A robot arm's joint needs a cover over two milled blocks, each 22 mm thick and centred at z = 0 and z = 88 mm along the joint's axis, and over a gear tub of 39.7 mm radius between them, whose two round legs reach 39.8 mm to the back and to each side. From that axis the blocks reach 40.5 mm to the back (-x) and to each side (±y), with M3 threads in their sides at x = -15 and z = 6.5 and 81.5 mm, and two 16 mm tubes leave them toward +y at x = 0, z = 0 and 88 mm. On the left arm this joint rides round the arm's first joint, whose housing lies from x = 15.5 mm forward and has a corner that sweeps a radius of 58.2 mm about the line y = 95, z = 0 mm. The cover keeps fingers and dust off indoors, must come off with the tubes in place, and is made four times a year.

A cover that slides on from the back can pass two fixed tubes, so this is a U: a web behind the blocks and a leg on each side. The legs lie flat on the blocks, held by M3 screws in 3.4 mm holes, and the inside clears the gear tub by 0.8 mm and the tub's legs by 0.7 mm.

On the tubes' side the leg has two notches, open toward the front and the ends. They clear each tube by 0.75 mm and have 8 mm corners. Between them a tongue remains that covers the gears.

The U is 84 mm wide and runs from z = -11 to 100 mm, from the end of one block to 1 mm past the other. Its legs reach 32 mm in front of the axis, but only 12 mm at the low end, with a slope between. That keeps the tongue 1.2 mm clear of the first joint's corner as the arm lifts.

It carries no load, so 1.5 mm 5052 sheet is enough. A laser blank and two bends need no tooling, which suits four a year. White powder coat finishes it.

CAD program (build123d, mm):

```python
"""Left joint cover. For the left arm's second joint and the right arm's first."""

from build123d import *

TUBE = 16
SPAN = 88
CHEEK_T = 22
CHEEK_HALF = 40.5
COVER_SCREW_X = -15
COVER_SCREW_Z = 6.5
COVER_T, COVER_R, COVER_NOTCH = 1.5, 1.5, 17.5
COVER_HALF = CHEEK_HALF + COVER_T
JOINT_COVER = (-CHEEK_T / 2, 100)  # its ends, in z
COVER_LEG, COVER_LOW_LEG, COVER_STEP = 32, 12, (24, 40)
EX = Vector(1, 0, 0)
EY = Vector(0, 1, 0)
CUT = Mode.SUBTRACT


def both(half):
    return -half, half


def block(x, y, z, mode=Mode.ADD):
    """A box between three pairs of limits."""
    with Locations(tuple(sum(span) / 2 for span in (x, y, z))):
        Box(*(abs(b - a) for a, b in (x, y, z)), mode=mode)


def rod(d, at, way, length, mode=Mode.ADD):
    """A cylinder, or with CUT a flat-bottomed hole, from a point along a direction."""
    with Locations(Plane(at, z_dir=way)):
        Cylinder(d / 2, length, align=(Align.CENTER, Align.CENTER, Align.MIN), mode=mode)


def lip(plane, length, t, r, height):
    """A flange bent up by 90 degrees. The plane's origin is where the bend starts on the sheet's outer face, x points out of the sheet, y up, z along the bend."""
    with BuildSketch(plane) as section:
        with Locations((0, r + t)):
            Circle(r + t)
            Circle(r, mode=CUT)
        Rectangle(r + t, r + t, align=Align.MIN, mode=Mode.INTERSECT)
        with Locations((r, r + t)):
            Rectangle(t, height - r - t, align=Align.MIN)
    extrude(section.sketch, length / 2, both=True)


def bend_at(origin, out, up):
    return Plane(origin, x_dir=out, z_dir=out.cross(up))


COVER_SCREWS = [(COVER_SCREW_X, z) for z in (COVER_SCREW_Z, SPAN - COVER_SCREW_Z)]


def cover_notches(top):
    """Open toward +x round the two tubes, so that a cover slides off the assembled arm. Drawn in x and z; top: where the upper one ends."""
    r = COVER_NOTCH / 2
    with BuildSketch() as notches:
        for low, high in ((-SPAN / 2, r), (SPAN - r, top)):
            with Locations((SPAN / 2 - r, (low + high) / 2)):
                RectangleRounded(SPAN, high - low, TUBE / 2)
    return notches.sketch


JOINT_NOTCH_TOP = 1.5 * SPAN


def make_channel(ends, leg, notch_top):
    """A cover's U: the web lies toward -x, the legs lie on the sides of the two blocks (the cheeks), and the tubes come from +y."""
    flat_half = COVER_HALF - COVER_T - COVER_R
    with BuildPart() as cover:
        block((-COVER_HALF, -CHEEK_HALF), both(flat_half), ends)
        for side in (-1, 1):
            lip(bend_at((-COVER_HALF, side * flat_half, sum(ends) / 2), side * EY, EX), ends[1] - ends[0], COVER_T, COVER_R, COVER_HALF + leg)
        for x, z in COVER_SCREWS:
            rod(3.4, (x, -COVER_HALF, z), EY, 2 * COVER_HALF, CUT)
        extrude(Plane.XZ * cover_notches(notch_top), COVER_HALF, dir=EY, mode=CUT)
    return cover.part


with BuildPart() as cover:
    add(make_channel(JOINT_COVER, COVER_LEG, JOINT_NOTCH_TOP))
    with BuildSketch(Plane.XZ):
        Polygon((COVER_LOW_LEG, JOINT_COVER[0]), (COVER_LEG, JOINT_COVER[0]), (COVER_LEG, COVER_STEP[1]), (COVER_LOW_LEG, COVER_STEP[0]), align=None)
    extrude(amount=COVER_HALF, both=True, mode=CUT)

result = cover.part
```
